We need the part that connects a motor's magnet ring to the sun shaft in an exoskeleton's hip drive. It turns at up to 1,070 rpm and passes 1.4 N m. Depths are from the drum's outer face, radii from the shaft.

- Magnet ring: steel, 63.5 inside and 65.5 outside, its end at depth 15.5, to be bonded; the magnets inside it begin at 12.75. Its air gap to the stator is only 0.35 mm, so it must run true.
- Shaft: a 12-tooth involute spline, module 0.6, 20°, profile shift +0.3, teeth thinned by 0.06, tips cut down to 7.92 mm, from depth 18.9 to 22.9.
- Encoder magnet: 8 × 2.5 disc, on the shaft's end at 22.9.
- Between hub and gears a grease cup turns at another speed: floor at 20.8, radius 27.3, with a 14.3 mm hole round the shaft.
- Windings end at 14.5, out to radius 29.3.
- A fixed guard lies round it: radius 33.3 as far as depth 16.7, then a cone that narrows to 28.6 at the floor, at 23.7, with a 15 mm hole in the middle.

Make it light, because the leg has to turn it when the power is off. 10,000 a year.

Between the cup at 20.8 and the guard at 23.7 there are 2.9 mm. I put a 1.4 mm disc there, its faces at 21.7 and 23.1, which leaves 0.9 mm to the cup and 0.6 to the guard. A die casting in A380 gives this thin dish with its sloping rim in one shot, and light.

The rim ends in a flange for the ring's face and a spigot of 63.46 mm, 2.2 high, inside it. The bore is broached first, and spigot and flange are then turned with the hub on an arbor in that bore, since any error between spigot and bore comes straight out of the 0.35 mm air gap.

The 12.4 mm boss passes the cup's hole and is broached to 7.9 mm over the full 4 mm. It presses on the spline's tips, which centre it, while the flanks drive. At 1.4 N m the flanks see about 14 N/mm².

An 8.1 mm recess in the boss seats the encoder magnet on the axis. Six 11 mm holes lighten the disc.

The model, in CadQuery:

```python
"""Rotor hub. cast: before it is turned and broached."""

import math
import cadquery as cq

MODULE = 0.6
SUN_TEETH = 12
SHIFT = 0.3
BACKLASH = 0.06
SUN_END = -18.9
SHAFT_END = -22.9
SPLINE_D = 7.9
SPLINE_BORE = 6.8
ROTOR_MAGNET = (8, 2.5)
STATOR_R = 30
AIR_GAP = 0.35
MAGNET_T = 1.4
IRON_T = 1
ROTOR_R, ROTOR_SEAT, ROTOR_DISC, ROTOR_WALL = STATOR_R + AIR_GAP + MAGNET_T + IRON_T, -15.5, -23.1, 1.4


def cos(degrees):
    return math.cos(math.radians(degrees))


def tan(degrees):
    return math.tan(math.radians(degrees))


def shape_of(points):
    """A flat outline; a point's third number is its own corner radius."""
    corners = [p[:2] for p in points]
    outline = cq.Sketch().polygon([*corners, corners[0]])
    for p in points:
        if len(p) > 2:
            outline = outline.vertices(cq.selectors.NearestToPointSelector((p[0], p[1], 0))).fillet(p[2]).reset()
    return outline


def turned(points):
    """A body of revolution about z from (r, z) or (r, z, corner radius)."""
    return cq.Workplane("XZ").placeSketch(shape_of(points)).revolve(360, (0, 0, 0), (0, 1, 0))


def gear_face(plane, teeth, shift, root, tip, thinner):
    """Involute teeth of 20 degrees, the first on +x; the root lies outside the base circle."""
    pitch = MODULE * teeth / 2
    base = pitch * cos(20)

    def roll(r):
        a = math.acos(base / r)
        return math.tan(a) - a

    def half(r):
        return (MODULE * (math.pi / 2 + 2 * shift * tan(20)) - thinner) / (2 * pitch) + roll(pitch) - roll(r)

    def at(r, a):
        return (r * math.cos(a), r * math.sin(a))

    radii = [root + (tip - root) * k for k in (0, 0.15, 0.4, 0.7, 1)]
    step = math.tau / teeth
    outline = plane.moveTo(*at(root, -half(root)))
    for k in range(teeth):
        mid = step * k
        outline = (
            outline.spline([at(r, mid - half(r)) for r in radii[1:]], includeCurrent=True)
            .threePointArc(at(tip, mid), at(tip, mid + half(tip)))
            .spline([at(r, mid + half(r)) for r in radii[-2::-1]], includeCurrent=True)
            .threePointArc(at(root, mid + step / 2), at(root, mid + step - half(root)))
        )
    return outline.close()


def rotor_vents():
    return cq.Workplane(origin=(0, 0, ROTOR_DISC)).polarArray(17.5, 0, 360, 6).circle(11 / 2).extrude(ROTOR_WALL)


def hub_spline():
    """Presses on the tips of the shaft's teeth, which centre it; their flanks drive it."""
    plane = cq.Workplane(origin=(0, 0, SHAFT_END))
    return gear_face(plane, SUN_TEETH, SHIFT, SPLINE_BORE / 2, SPLINE_D / 2, BACKLASH - 0.04).extrude(SUN_END - SHAFT_END)


cast = False

stock, seat, inside = 0.35 * cast, ROTOR_R - IRON_T - 0.02, ROTOR_DISC + ROTOR_WALL
hub = turned([
    (0, SUN_END + stock),
    (6.2, SUN_END + stock),
    (6.35, inside, 0.8),
    (27.5, inside, 1),
    (seat - 1.5, ROTOR_SEAT - 1.5, 1),
    (seat - 1.3, ROTOR_SEAT + 2.2),
    (seat + stock, ROTOR_SEAT + 2.2),
    (seat + stock, ROTOR_SEAT + stock),
    (ROTOR_R, ROTOR_SEAT + stock),
    (ROTOR_R - 0.05, ROTOR_SEAT - 0.9),
    (28.3, ROTOR_DISC, 2),
    (6.35, ROTOR_DISC, 0.4),
    (6.2, ROTOR_DISC - 1.3),
    (0, ROTOR_DISC - 1.3),
])
hub = hub.cut(rotor_vents())
hub = hub.cut(cq.Workplane(origin=(0, 0, SHAFT_END)).circle((ROTOR_MAGNET[0] + 0.1) / 2).extrude(-3))  # the encoder magnet's seat
if not cast:
    hub = hub.cut(hub_spline())

result = hub
```
